- Moves a wafer-edge sensor head 105 mm along x. 150 a year.
- Datum: middle of the rail runner's top; z up.
- Runner, 40 x 20 mm: M3 threads, 3 mm deep, at (±8, ±7.5); reference side at y 10.
- Head: foot 19 x 12.7 mm on z 12, centred on (12, 20), parallel to x; M3 threads at x 6 and 18. An M3 screw inside it at x 12 is turned from below and mustn't drop out.
- Lead nut: Ø9, axis y -22, z 6, its flange against x -13; M2.5 holes at y -29 and -15. Thrust 56 N at most.
- Detector board: M3 spacers at (0, 8.5), (1, 50), (17.5, 50).
- Cable clamp: M2 holes at x -8, y 33 and 43.
- Switch flag: M2 holes at x -10.5 and -5.5, on y 56, z 6.
- Bumpers meet it at x -23, z -3.5 to -0.5, and at x 21.5, y 9 to 12.
- Beyond x -20, a yoke hangs at z 5.5.
- Beyond x 4, the lead screw's tail block fills y -32 to -12 at the end of the travel.

The head stands 20 mm beside the rail and the screw runs 22 mm off on the other side. One plate, 12 mm thick, bridges all three. It is milled from 6061 flat bar, runner face first, and black anodised.

A shoulder 26 mm long lies against the runner's reference side. The head's foot is pushed against two pins, 14 mm apart, in reamed holes. Together they set the head parallel to its travel.

Toward the yoke the plate thins to a 4 mm tongue, which passes 1.5 mm beneath it. A rib under the tongue meets the bumper beyond the runner's end cap. At the other end the plate's own edge meets the stop.

The head's screws enter from below, with their heads sunk 8.5 mm, so that M3 x 10 screws reach 6.5 mm into it. Between them a Ø3.4 hole lets a key reach the screw inside the head, while that screw's Ø5.5 head can't fall through.

The part in build123d (millimetres):

```python
"""Sensor carriage."""

from build123d import *

UP = (0, 0, 1)
DOWN = (0, 0, -1)
RIGHT = (1, 0, 0)
FRONT = (0, -1, 0)
ON_FLOOR = (Align.CENTER, Align.CENTER, Align.MIN)
BOTH = (-1, 1)
PITCH = {2: 0.4, 2.5: 0.45, 3: 0.5, 4: 0.7, 5: 0.8}
CLEARANCE = {2: 2.4, 2.5: 2.9, 3: 3.4, 4: 4.5}  # ISO 273 medium
COUNTERBORE = {2.5: 5, 3: 6}
SINK = 3.2  # depth of a counterbore for M3
CHIP_ROOM = 1  # drilled past a reamer
POINT = 0.19  # length of a 140 degree drill point, for each mm of diameter
DOWEL_D = 2.5
DOWEL_TIGHT = 2.48
LOCATOR_L, LOCATOR_OUT = 6, 1.5  # pins that a part is pushed against, and how far they stand out
LOCATOR_DEEP = LOCATOR_L - LOCATOR_OUT + 0.5
RUNNER_W = 20
RUNNER_H = 10
RUNNER_HOLES = [(8 * a, 7.5 * b) for a in BOTH for b in BOTH]
SLIDE_HALF = RUNNER_W / 2 + 1.5
SLIDE_T, SLIDE_GRIP = 12, 3.5
DATUM_SIDE = {"shift": -1, "lift": 1, "sensor": 1}  # the ground reference side of rail and runner
DATUM_L, DATUM_H, DATUM_BACK = 26, 3, RUNNER_W / 2 + 3  # a carriage's shoulder, which lies against that side
STRIKER_FROM, STRIKER_REACH = 20.5, 23  # its ribs beyond the runner's wipers, which meet the stops
LUG_T, LUG_W = 10, 20  # carries the nut
RAIL_STOP_W = 18
AXIS_H = 16
NUT_HOLE_D, NUT_SCREW, NUT_TAP = 9.4, 7, 6.2  # the nut finds its screw before it is tightened
HEAD_X, NECK = 67, 19  # the neck's middle and length
HEAD_W = 12.7
DETECTOR_SCREWS = [(-12, -11.5), (-11, 30), (5.5, 30)]
SPACER_TAP = 6
FOOT_SCREWS = (-6, 6)
FOOT_LOCATORS = [(7 * s, -(HEAD_W + DOWEL_D) / 2) for s in BOTH]
SENSOR_X, SENSOR_Y = 55, -20  # middle of the rail
SENSOR_SCREW_Y, SENSOR_FLAG_Y = -42, 36
SENSOR_LUG_X, SENSOR_LUG_R = 42, 2.2
SENSOR_TONGUE_T = 4  # carries the striker, and passes under the yoke
LOOP_YS = (18, 50)  # the head's cable: its moving and its fixed leg
CLAMP_SCREW, CLAMP_TAP = 5, 5.5
FLAG_SCREW = 2.5
FLAG_TAP = 5


def at(point, way=UP, x=None):
    """A place whose z axis points that way."""
    return Plane(origin=point, x_dir=x, z_dir=way).location


def block(xs, ys, zs, mode=Mode.ADD):
    with Locations((sum(xs) / 2, sum(ys) / 2, sum(zs) / 2)):
        Box(abs(xs[1] - xs[0]), abs(ys[1] - ys[0]), abs(zs[1] - zs[0]), mode=mode)


def boss(points, way, d, length, mode=Mode.ADD):
    with Locations(*[at(point, way) for point in points]):
        Cylinder(d / 2, length, align=ON_FLOOR, mode=mode)


def drill(points, way, d, depth):
    boss(points, way, d, depth, Mode.SUBTRACT)


def drill_point(points, way, d):
    with Locations(*[at(point, way) for point in points]):
        Cone(d / 2, 0, POINT * d, align=ON_FLOOR, mode=Mode.SUBTRACT)


def tap(points, way, d, depth, run_out=3):
    """A blind thread; its core hole goes run_out pitches deeper."""
    drill(points, way, d, depth)
    drill(points, way, d - PITCH[d], depth + run_out * PITCH[d])


def ream(points, way, d, depth):
    """A blind fit; its drill goes deeper than the reamer, and leaves its point."""
    core = round(d - 0.1, 1)
    drill(points, way, d, depth)
    drill(points, way, core, depth + CHIP_ROOM)
    drill_point([Vector(point) + Vector(way) * (depth + CHIP_ROOM) for point in points], way, core)


def counterbore(points, way, d, through, sink=SINK):
    drill(points, way, CLEARANCE[d], through)
    drill(points, way, COUNTERBORE[d], sink)


def level(points, z):
    return [(x, y, z) for x, y in points]


def outline(corners, plane=Plane.XY):
    """A closed sketch through corners (u, v) or (u, v, radius)."""
    area = sum(a[0] * b[1] - b[0] * a[1] for a, b in zip(corners, corners[1:] + corners[:1]))
    with BuildSketch(plane) as sketch:
        Polygon(*[corner[:2] for corner in corners[::1 if area > 0 else -1]], align=None)
        for u, v, *radius in corners:
            if radius:
                fillet(sketch.vertices().sort_by_distance((u, v, 0))[0], radius[0])
    return sketch.sketch


def runner_seat(slide, ends=BOTH):
    """The shoulder is held against the runner's reference side while the screws are tightened. The strikers keep the stops off the runner's caps."""
    side = DATUM_SIDE[slide]
    block((-DATUM_L / 2, DATUM_L / 2), (RUNNER_W / 2 * side, DATUM_BACK * side), (-DATUM_H, 0))
    for end in ends:
        block((STRIKER_FROM * end, STRIKER_REACH * end), (-RAIL_STOP_W / 2, RAIL_STOP_W / 2), (-DATUM_H, 0))
    counterbore(level(RUNNER_HOLES, SLIDE_T), DOWN, 3, SLIDE_T, SLIDE_T - SLIDE_GRIP)


def nut_seat(x, y, way):
    drill([(x, y, AXIS_H - RUNNER_H)], way, NUT_HOLE_D, LUG_T)
    tap([(x, y + NUT_SCREW * s, AXIS_H - RUNNER_H) for s in BOTH], way, 2.5, NUT_TAP)


def flag_seat(x, y):
    tap([(x + FLAG_SCREW * s, y, AXIS_H - RUNNER_H) for s in BOTH], FRONT, 2, FLAG_TAP)


lug, screw, flag, half = SENSOR_LUG_X - SENSOR_X, SENSOR_SCREW_Y - SENSOR_Y, SENSOR_FLAG_Y - SENSOR_Y, SLIDE_HALF
end, tongue = HEAD_X + NECK / 2 - SENSOR_X, RAIL_STOP_W / 2
with BuildPart() as part:
    extrude(outline([(lug, screw - LUG_W / 2), (lug + LUG_T, screw - LUG_W / 2), (lug + LUG_T, -half, SENSOR_LUG_R), (end, -half), (end, flag),
                     (lug, flag), (lug, tongue, SENSOR_LUG_R), (-STRIKER_REACH, tongue), (-STRIKER_REACH, -tongue), (lug, -tongue, SENSOR_LUG_R)]), SLIDE_T)
    block((-STRIKER_REACH, lug), (screw, flag), (SENSOR_TONGUE_T, SLIDE_T), Mode.SUBTRACT)
    runner_seat("sensor", ends=[-1])
    nut_seat(lug, screw, RIGHT)
    flag_seat(lug + LUG_T / 2, flag)
    counterbore([(HEAD_X + x - SENSOR_X, -SENSOR_Y, 0) for x in FOOT_SCREWS], UP, 3, SLIDE_T, SLIDE_T - SLIDE_GRIP)
    drill([(HEAD_X - SENSOR_X, -SENSOR_Y, 0)], UP, CLEARANCE[3], SLIDE_T)  # a key's way to the screw inside the head, which stays captive
    ream([(HEAD_X + x - SENSOR_X, y - SENSOR_Y, SLIDE_T) for x, y in FOOT_LOCATORS], DOWN, DOWEL_TIGHT, LOCATOR_DEEP)
    tap([(lug + LUG_T / 2, LOOP_YS[0] + CLAMP_SCREW * s - SENSOR_Y, SLIDE_T) for s in BOTH], DOWN, 2, CLAMP_TAP)
    tap([(HEAD_X + x - SENSOR_X, y - SENSOR_Y, SLIDE_T) for x, y in DETECTOR_SCREWS], DOWN, 3, SPACER_TAP)

result = part.part
```
